At the end away from its motor, a ball-screw slide needs a closure that also supports the screw. Take the bed's end face as y = 0 with the carriage at +y, and heights from the bed's underside. The screw's axis is 55 up; its floating bearing, 26 across and 8 wide, spans y = 2 to 10, and the screw with its circlip ends at y = -1. The bed offers M5 threads at ±51, 16.5 up, and 4 mm pins at ±38, 12 up, standing out 6. Side covers, 116 wide over both and with shoulders 51 up, have M5 threads at ±52.5, 47.5 up, and reach 57.5 high; a top cover, 50 wide on top and sloping out to 70 wide at 61 up, rests 80 up and is screwed down with M4 at ±15.5, y = 7. Two buffers with M4 studs 5 long sit at ±36, 47 up, and must stop an 11 kg carriage at 1.5 m/s under 358 N of thrust. In such a stop the guide's runners, 60 wide and 28 high, come in to y = 5. Build 50 a year, for a dry hall.

The bearing only guides the screw sideways and must let it grow, so its seat is a plain 26 mm bore, 15 deep from the inner face. The bearing can slide in it, and 2 mm stays free beyond the screw's end. The bore is blind: 7 mm of wall keeps dirt out, and no cap is needed.

The block is milled from aluminium 6061-T6 and painted. A plate 10 thick takes the M5 heads in counterbores 5.4 deep. A boss 48 wide and 12 long carries the bearing into the slide; its underside at 30 clears the runners by 2, and its top at 80 is the seat for the top cover, with M4 threads 7.5 deep.

The plate is 120 wide up to the side covers' shoulders, then steps in and tapers to the top cover, so it closes the ends of all three. The buffer threads stop inside the plate. One pin goes into a round hole and the other into a short slot, so both enter despite an error in their spacing.

The part in CadQuery (millimetres):

```python
"""X far block."""

import cadquery as cq

PITCH = {4: 0.7}
CLEARANCE = {5: 5.5}
COUNTERBORE = {5: 9}
HEAD_SUNK = 0.4  # a cap head lies this far under its face
LEAD_IN = 0.5
PIN_SLOT_L, PIN_SLOT_PLAY = 1, 0.04  # the second dowel of a pair goes into a slot, this much longer and wider than itself
SIDES = (-1, 1)

length_axis = 55
sill = 5
end_dowel = (38, 12)
side_shoulder, side_flat = 51, 50  # side cover
top = 82  # top cover
cover_screw, cover_screw_at = 4, (15.5, 7)
block_half, block_notch, crown = 60, (33.5, 58), (23, 80)  # end blocks
end_screw, end_upper, end_lower = 5, (52.5, 47.5), (51, 16.5)
boss, boss_half, boss_low = 12, 24, 30  # bearing housings
floating, floating_in = (10, 26, 8), 2
buffer_at = (36, 47)

COVER_WALL = 2
BLOCK_T, BOSS_R = 10, 4
END_DOWEL = (4, 12)  # two set each end block true to the rail, half their length pressed into the base
BUFFER_STUD = (4, 5)
under = top - COVER_WALL


def pair(xz):
    return [(side * xz[0], xz[1]) for side in SIDES]


# y = 0 is the face on the base, and the boss points to +y
x, z = block_notch
half = [
    (block_half, sill, 3),
    (block_half, side_shoulder, 4),
    (side_flat + 1, z, 3),
    (x, z, 5.5),
    (*crown, 2),
]
points = [(px, pz) for px, pz, r in half]
points += [(-px, pz) for px, pz in reversed(points)]

part = cq.Workplane("XZ").polyline(points).close().extrude(BLOCK_T)
for px, pz, r in half:
    part = (
        part.edges("|Y")
        .filter(lambda e: abs(abs(e.Center().x) - px) < 0.01 and abs(e.Center().z - pz) < 0.01)
        .fillet(r)
    )

housing = (
    cq.Workplane("XZ")
    .center(0, (boss_low + under) / 2)
    .rect(2 * boss_half, under - boss_low)
    .extrude(-boss)
    .edges("|Y")
    .fillet(BOSS_R)
)
part = part.union(housing)

# bearing seat
part = (
    part.copyWorkplane(cq.Workplane("XZ", origin=(0, boss, 0)))
    .pushPoints([(0, length_axis)])
    .circle(floating[1] / 2)
    .cutBlind(floating_in + floating[2] + 5)
    .faces(">Y")
    .edges(cq.selectors.RadiusNthSelector(-1))
    .chamfer(LEAD_IN)
)

# end screws
part = (
    part.copyWorkplane(cq.Workplane("XZ", origin=(0, -BLOCK_T, 0)))
    .pushPoints(pair(end_lower) + pair(end_upper))
    .cboreHole(CLEARANCE[end_screw], COUNTERBORE[end_screw], end_screw + HEAD_SUNK)
)

# dowels: a hole and a slot
d, pin_l = END_DOWEL
hole_at, slot_at = pair(end_dowel)
slot_d = d + PIN_SLOT_PLAY
part = (
    part.copyWorkplane(cq.Workplane("XZ"))
    .pushPoints([hole_at])
    .circle(d / 2)
    .cutBlind(pin_l / 2 + 1)
)
part = (
    part.copyWorkplane(cq.Workplane("XZ"))
    .pushPoints([slot_at])
    .slot2D(PIN_SLOT_L + slot_d, slot_d)
    .cutBlind(pin_l / 2 + 1)
)

# tapped holes for the cover and the buffers, each with its tap drill
cover_at = [(side * cover_screw_at[0], cover_screw_at[1]) for side in SIDES]
for d, depth in ((cover_screw, 7.5), (cover_screw - PITCH[cover_screw], 7.5 + 3 * PITCH[cover_screw])):
    part = (
        part.copyWorkplane(cq.Workplane("XY", origin=(0, 0, under)))
        .pushPoints(cover_at)
        .circle(d / 2)
        .cutBlind(-depth)
    )

stud = BUFFER_STUD[0]
for d, depth in ((stud, BUFFER_STUD[1] + 1.2), (stud - PITCH[stud], 7.5)):
    part = (
        part.copyWorkplane(cq.Workplane("XZ"))
        .pushPoints(pair(buffer_at))
        .circle(d / 2)
        .cutBlind(depth)
    )

result = part
```
